- A box of sockets and fuses stands behind a round robot base. Its top is a shelf sunk below the box's rim; this part keeps coolant from running in round the shelf.
- Datum: the base's axis, with x toward the back of the box.
- Shelf: flat, its top 88 above the floor, 84 wide. It reaches from about 1.5 off the base back to x = 114, where it bends down with an outer radius of 4 and meets the wall at x = 118.
- Box walls round it: inner faces at y = ±44 and x = 118, corners of radius 2 inside, rising 12 above the shelf. The side walls end about 1.5 short of the base, and coolant drains off the shelf through these slits. Below the shelf's top, a foam strip inside each wall shuts them.
- Base: round, radius about 74.6 at this height, painted as cast.
- Fitted last, from above, with the box screwed down.
- Splashes and dust from above; no load.
- 300 a year.

There are gaps on all four sides: 2 mm beside the shelf, about 1.5 at the base, and at the back a groove over the shelf's bend, 4 mm wide at the top. Four strips would leave four joints, so one sheet covers the whole shelf and shuts them all.

It is closed-cell foam, 2 mm thick, with its own adhesive. Closed cells keep water from soaking through from above, and the shelf gives the glue a large face.

The outline is larger than its room. It is 89 wide between walls 88 apart, ends at x = 118.5 against a wall at 118, and its round edge has a radius 0.5 smaller than the base's. So every edge is pressed by about half a millimetre as the sheet is pushed down, but for the last 2 mm of each side at the base: there the wall has ended, and the sheet sticks to the foam strip under it. The rear corners have a radius of 2.5, to follow the box's bends. Laser cutting gives the shape straight from the drawing.

CAD program (build123d, mm):

```python
"""Box top seal. Lies on the shelf, and shuts its gaps to the box and to the base. Its z starts at the shelf's top, 88 above the floor"""

from functools import cache
from build123d import *

FLARE = [(99, 0), (85, 42), (74.5, 90), (70, 140)]  # radius, height
BASE_TOP = FLARE[-1][1]
BOX_BACK = 120
BOX_WIDTH = 92
BOX_TOP = 100
BOX_SUNK = 12
SHEET = 2
BEND_R = 2
PLATE_X = BOX_BACK - 2 * SHEET
BOX_FOAM = 2
BOX_FOAM_PRESS = 0.5
X = (1, 0, 0)


@cache
def flare_curve():
    return Edge.make_spline([Vector(*p) for p in FLARE])


def flare_radius(z):
    return flare_curve().find_intersection_points(Axis((0, z, 0), X))[0].X if 0 < z < BASE_TOP else FLARE[0 if z <= 0 else -1][0]


PLATE_TOP = BOX_TOP - BOX_SUNK
PLATE_FACE = PLATE_X + SHEET

with BuildPart() as seal:
    with BuildSketch():
        RectangleRounded(2 * (PLATE_FACE + BOX_FOAM_PRESS), BOX_WIDTH - 2 * (SHEET - BOX_FOAM_PRESS), BEND_R + BOX_FOAM_PRESS)
        Circle(flare_radius(PLATE_TOP + BOX_FOAM / 2) - BOX_FOAM_PRESS, mode=Mode.SUBTRACT)
        split(bisect_by=Plane.YZ)
    extrude(amount=BOX_FOAM)

result = seal.part
```
